- Fixed rod over which thin cover film slides on its way to the seal. It also carries two collars that hold the film sideways.
- Datum: the face of a 10 mm thick upright plate with an M8 thread through it. The rod stands out square from it, held at that end only.
- The film's inner edge runs 96.3 mm from the plate. Films are 5.3 to 65.5 mm wide.
- The collars have a 6 mm bore and are 6 mm long, one at each edge of the film with 0.1 mm play. Both go on from the free end and are clamped by set screws.
- From 74 mm outward a sheet cover lies 8.5 mm below the rod's axis.
- From 57 to 65 mm outward a lug passes under the rod, its top 3.8 mm below the rod's axis. It holds a 5 mm pin that runs parallel to the rod out to 165 mm, the two axes 8.8 mm apart.
- Film tension up to 1 N, so at most 2 N on the rod. It must not sag visibly, or the film wanders.
- 150 a year.

Where the film runs, the rod must be thin enough for collars that clear the cover and the pin; at its root it must be stiff. So it has two diameters: 12 mm for the first 46 mm, then 5.92 mm, an easy slide for the collars' 6 mm bores. The thick root ends 11 mm before the lug, which the thin part clears by 0.8 mm.

The widest film ends at 161.8 mm. With its play and a 6 mm collar that comes to 167.9 mm, so the rod is 168 mm long.

2 N in the middle of the widest film, 83 mm from the step, bends the thin part by about 0.03 mm.

An M8 thread 8 mm long, with a 2 mm undercut behind it, pulls the 12 mm shoulder against the plate and sets the rod square. Two flats, 10 mm across, take a spanner.

Stainless 303 turns well and needs no coating that the film could wear off.

CAD program (FreeCAD, mm):

```python
"""Film rod."""

import FreeCAD as App
import Part
from FreeCAD import Vector

GUIDE_D = 12
FILM_ROD_D = 6
FILM_ROD_L = 168
FILM_ROD_ROOT, FILM_ROD_PLAY = 46, 0.08


def turn(steps, edge=0.4):
    """A turned body about z from (diameter, from, to) steps; its two ends are chamfered by edge."""
    rim = [(d / 2, z) for d, a, b in steps for z in (a, b)]
    (r0, z0), (r1, z1) = rim[0], rim[-1]
    rim = [(r0 - edge, z0), (r0, z0 + edge), *rim[1:-1], (r1, z1 - edge), (r1 - edge, z1)]
    points = [Vector(r, 0, z) for r, z in rim + [(0, z1), (0, z0)]]
    profile = Part.Face(Part.makePolygon(points + points[:1]))
    return profile.revolve(Vector(0, 0, 0), Vector(0, 0, 1), 360)


def spanner_flats(body, across, z):
    low, high = z
    for y in (-across, across / 2):
        body = body.cut(Part.makeBox(2 * across, across / 2, high - low, Vector(-across, y, low)))
    return body


rod = turn([(8, -10, -2), (6.2, -2, 0), (GUIDE_D, 0, FILM_ROD_ROOT), (FILM_ROD_D - FILM_ROD_PLAY, FILM_ROD_ROOT, FILM_ROD_L)], edge=0.6)
rod = spanner_flats(rod, 10, (8, 18))

result = rod
Part.show(result)
```
